- In a sampler's upright head, a flat cable hangs in a loop between a slide that moves 210 mm and a fixed point. This part is the fixed point.
- The cable is held by a self-adhesive clip, 14 wide, 5 high and 5.5 deep, which faces the front window. Its middle is 21 from the head's side wall.
- Depths, from the window's inner face: a moving syringe holder passes at 9.9, and a drive belt runs at 24.
- The side wall is 3 thick. A cover slides over its outside with 0.4 of play, so nothing may stand proud there.
- A circuit board starts 6 above the clip's middle.
- Allow a tug of 5 N on the cable. 500 a year.

Depth is the tight dimension. Between window and syringe holder there are 9.9, and the clip takes 5.5 of them. An arm 3 thick leaves 0.4 in front of the clip and 1 behind the arm.

So thin an arm cannot be screwed to the wall by its end, so it grows out of a foot 10 x 16. Two M3 screws, 8 apart, come through the wall into the foot, with countersunk heads that stay flush under the cover. The foot ends 7 short of the belt.

The arm is 18 long and 10 high, enough for the clip's full width. A tug of 5 N at its tip gives 5 x 18 / 15 = 6 MPa.

The shape is one outline of constant height, so aluminium is profiled from the top in one setting, faced, and tapped in a jig. Radii of 3.5 where arm meets foot suit the cutter and spare the root.

The part in FreeCAD (millimetres):

```python
"""Cable bracket, in the head's frame: the side wall's inner face is at x = 34, the window's at y = -56.9 with y running to the back, and the clip's middle at z = 166 with z up."""

import FreeCAD as App
import Part
from FreeCAD import Vector

LEFT = Vector(-1, 0, 0)
PITCH = {2: 0.4, 2.5: 0.45, 3: 0.5, 4: 0.7, 5: 0.8, 6: 1.0}


def row(count, pitch, centre=0):
    return [centre + (k - (count - 1) / 2) * pitch for k in range(count)]


CLIP_W = 14
HEAD_W = 78
COVER_T = 1.6
COVER_PLAY = 0.4
CHASSIS_IN = 34
CHASSIS_OUT = HEAD_W / 2 - COVER_T - COVER_PLAY
CHASSIS_WALL = CHASSIS_OUT - CHASSIS_IN
Z_LANE, CABLE_ARM_Y, CABLE_FOOT_Y, CABLE_FOOT_T, CABLE_BRACKET_Z = 13, (-51, -48), (-56, -40), 10, (161, 171)  # the slide's flat cable hangs in a loop between two clips
SCREW_D, SCREW_LENGTH = 3, 8
SCREW_POINTS = [Vector(CHASSIS_IN, y, sum(CABLE_BRACKET_Z) / 2) for y in row(2, 8, sum(CABLE_FOOT_Y) / 2)]


def tapped(shape, points, way, d, depth):
    """Cut blind threaded holes from the points along way, with the core drilled deeper than the thread."""
    pitch = PITCH[d]
    core_d = round(d - pitch, 2)
    core_depth = depth + round(1.6 * pitch, 1)
    for p in points:
        shape = shape.cut(Part.makeCylinder(d / 2, depth, p, way))
        shape = shape.cut(Part.makeCylinder(core_d / 2, core_depth, p, way))
    return shape


(front, back), (near, far), foot, end = CABLE_FOOT_Y, CABLE_ARM_Y, CHASSIS_IN - CABLE_FOOT_T, Z_LANE - CLIP_W / 2
bottom, top = CABLE_BRACKET_Z

bracket = Part.makeBox(CABLE_FOOT_T, back - front, top - bottom, Vector(foot, front, bottom))
arm = Part.makeBox(foot - end, far - near, top - bottom, Vector(end, near, bottom))
bracket = bracket.fuse(arm).removeSplitter()

# round the two inner corners where the arm meets the foot
corners = [
    e for e in bracket.Edges
    if abs(e.CenterOfMass.x - foot) < 1e-4
    and min(abs(e.CenterOfMass.y - near), abs(e.CenterOfMass.y - far)) < 1e-4
]
bracket = bracket.makeFillet(3.5, corners)

thread_depth = round(SCREW_LENGTH - CHASSIS_WALL + 1.6 * PITCH[SCREW_D], 1)
bracket = tapped(bracket, SCREW_POINTS, LEFT, SCREW_D, thread_depth)

result = bracket
Part.show(result)
```
